- Pulls a steel post up into its sleeve and keeps it there; the front half of a jib hangs on that post.
- Datum: the sleeve's top face, a ring of 81 mm inside and 99 mm outside diameter. The sleeve itself measures 100 mm.
- The post's end lies 0.5 mm below this face. It has four M10 threads on a 56 mm circle, at 45 degrees to the beam.
- Weight on the post: 2 kN. Bending goes into the sleeve, not into this part.
- No screw head may stand proud.
- Indoors, painted.
- Quantity: 20 a year.

This is a flat disc that spans from the sleeve's ring to the post. The 0.5 mm gap must stay open, because only then do the screws draw the post's collar tight against the sleeve.

The diameter is 100 mm, flush with the sleeve, so it covers the full 9 mm width of the ring. The thickness is 10 mm. Countersinks of 22.4 mm for the M10 heads go 5.7 mm deep where they meet the 11 mm holes, and 4.3 mm of plate remains below them.

S355 plate is laser-cut, then drilled and countersunk. Four screws share 2 kN, or 500 N each, so their tightening governs and not the hanging weight. Tighten them to 20 N m, with medium threadlocker. Each then pulls with about 20 / (0.2 x 0.010) = 10 kN, and the four hold the post with 40 kN, 20 times its load.

The cap bends between the screws and the ring's inner edge. Across two opposite holes the moment is 20 kN x 25.8 mm - 10 kN x 28 mm = 236 N m. With the countersinks taken off at their full width, 55.2 mm of plate remains, or 920 mm³ of section modulus. That gives 257 MPa, and S355 yields at 355. The usual torque for a class 10.9 M10 screw, about 70 N m, would bend the cap for good and could close the gap, so it must not be used here.

The part in FreeCAD (millimetres):

```python
"""Post cap."""

import math
import FreeCAD as App
import Part
from FreeCAD import Vector

Z = Vector(0, 0, 1)
CLEAR = {3: 3.4, 4: 4.5, 5: 5.5, 6: 6.6, 8: 9, 10: 11, 12: 13.5, 16: 17.5, 20: 22}  # ISO 273 medium


def drilled(at, along, d, depth, **more):
    return dict(at=Vector(*at), along=Vector(along), d=d, depth=depth, **more)


def polar(r, angle):
    return r * math.cos(math.radians(angle)), r * math.sin(math.radians(angle))


def ring_of(pcd, count, first=0):
    return [polar(pcd / 2, first + 360 * k / count) for k in range(count)]


SLEEVE_D = 100
POST_CAP_T = 10
POST_SCREWS = ring_of(56, 4, 45)
POST_CAP_HOLES = [drilled((x, y, POST_CAP_T), -Z, CLEAR[10], POST_CAP_T + 5, countersink=22.4) for x, y in POST_SCREWS]


def drill(piece, holes):
    """Drills, reams, taps and countersinks the piece in hand; a hole's depth is that of its full diameter."""
    for h in holes:
        at, along = h["at"], h["along"]
        piece = piece.cut(Part.makeCylinder(h.get("ream", h["d"]) / 2, h["depth"], at, along))
        piece = piece.cut(Part.makeCone(h["d"] / 2, 0, 0.3 * h["d"], at + along * h["depth"], along))
        if "tap" in h:
            piece = piece.cut(Part.makeCylinder(h["tap"] / 2, h["tap_depth"], at, along))
        if "countersink" in h:
            piece = piece.cut(Part.makeCone(h["countersink"] / 2, 0, h["countersink"] / 2, at, along))
    return piece


cap = Part.makeCylinder(SLEEVE_D / 2, POST_CAP_T)
cap = drill(cap, POST_CAP_HOLES)

result = cap
Part.show(result)
```
